People must see from the front, the rear and the side what a driverless truck is about to do. Design the light guide of its right-hand signal lamp, which stands upright on the chassis wall like a fin.

Datum: the wall's top edge, and the lamp's middle along the truck. The wall's top is level from 105 mm ahead to 132 mm behind. The wall is 8 mm thick, and its inner face is in line with the fin's back.

- An LED module, 109 × 15 mm with round ends and 8 mm thick, lies against the back, centred 25 mm up.
- A 4 mm steel plate behind takes three 4.2 × 13 mm tapping screws: 60 ahead and 60 behind at 60 up, and 18 ahead at 200 up.
- An opaque 2 mm sheet is glued on the outer face, so light may leave only at the edges.

It will be knocked now and then. 300 a year, no tooling money.

Clear edges and knocks point to polycarbonate, and no tooling money means routing it from sheet, here in green.

The sheet is 20 mm thick. From the back the router cuts a pocket of 110 × 16 mm, 8 deep, so the module sits flush with 0.5 mm of play around it and 12 mm of material in front. White film spreads the light inside the sheet, and it leaves where the surface turns.

That is the 8 mm bevel around the outer face. It follows the front, top and rear edges, so a glow there shows from each direction. The lower edge stays square: its inner 8 mm stand on the wall, and nobody looks at the rest from below.

Without the film, too little light would get to the bevel. What shines out of the module's face enters through the pocket's flat floor, so it runs within 39° of square to the sheet (sin 39° = 1 / 1.59). Bare faces can't hold it at that angle, and it would end in the opaque sheet. So thin, self-adhesive white reflecting film goes on the outer face, on the back around the pocket and on the lower edge, and scatters the light toward the other edges. The opaque sheet is glued over it, and the film on the back is cut out at the screw holes. The lower edge is only 17 mm from the pocket, and left bare it would let much of the light out where nobody looks. The top is farthest from the module and will glow least, so the first lamp must be looked at in daylight before the rest are cut.

The fin is 217 mm long at its foot and 248 mm high, and narrows toward a rounded top. The screws reach 13 − 4 = 9 mm into it. Their 3.3 mm pilot holes are 13 mm deep, so no screw bottoms, and 7 mm remain before the outer face.

The model, in CadQuery:

```python
"""Fin lens right.

x runs toward the truck's rear, y up, and z outward from the lens's back.
The wall's top edge is at y = 1230, and the lamp's middle at x = -470.
White reflecting film, not drawn, goes on the outer face, the back around the pocket and the lower edge.
"""

import cadquery as cq

WALL_TOP = 1230
WALL_KNEE = -575
FIN_T = 20
FIN_BEVEL = 8
FIN = [(-358, WALL_TOP), (-364, 1318, 30), (-466, 1478, 14), (-512, 1478, 20), (WALL_KNEE, WALL_TOP)]
FIN_SCREWS = [(-410, 1290), (-530, 1290), (-488, 1430)]
FIN_LAMP_AT, FIN_LAMP, LENS_PILOT = (-470, 1255), (110, 16, 8), (3.3, 13)

hand = 1

lens = cq.Workplane("XY").polyline([(hand * p[0], p[1]) for p in FIN]).close().extrude(FIN_T)
for x, y, *radius in FIN:
    if radius:
        corner = cq.selectors.NearestToPointSelector((hand * x, y, FIN_T / 2))
        lens = lens.edges("|Z").edges(corner).fillet(radius[0])
lens = lens.faces(">Z").edges().filter(lambda e: e.Center().y > WALL_TOP + 1).chamfer(FIN_BEVEL)

pocket = (
    cq.Workplane("XY")
    .center(hand * FIN_LAMP_AT[0], FIN_LAMP_AT[1])
    .slot2D(*FIN_LAMP[:2])
    .extrude(FIN_LAMP[2])
)
pilots = (
    cq.Workplane("XY")
    .pushPoints([(hand * x, y) for x, y in FIN_SCREWS])
    .circle(LENS_PILOT[0] / 2)
    .extrude(LENS_PILOT[1])
)

result = lens.cut(pocket).cut(pilots)
```
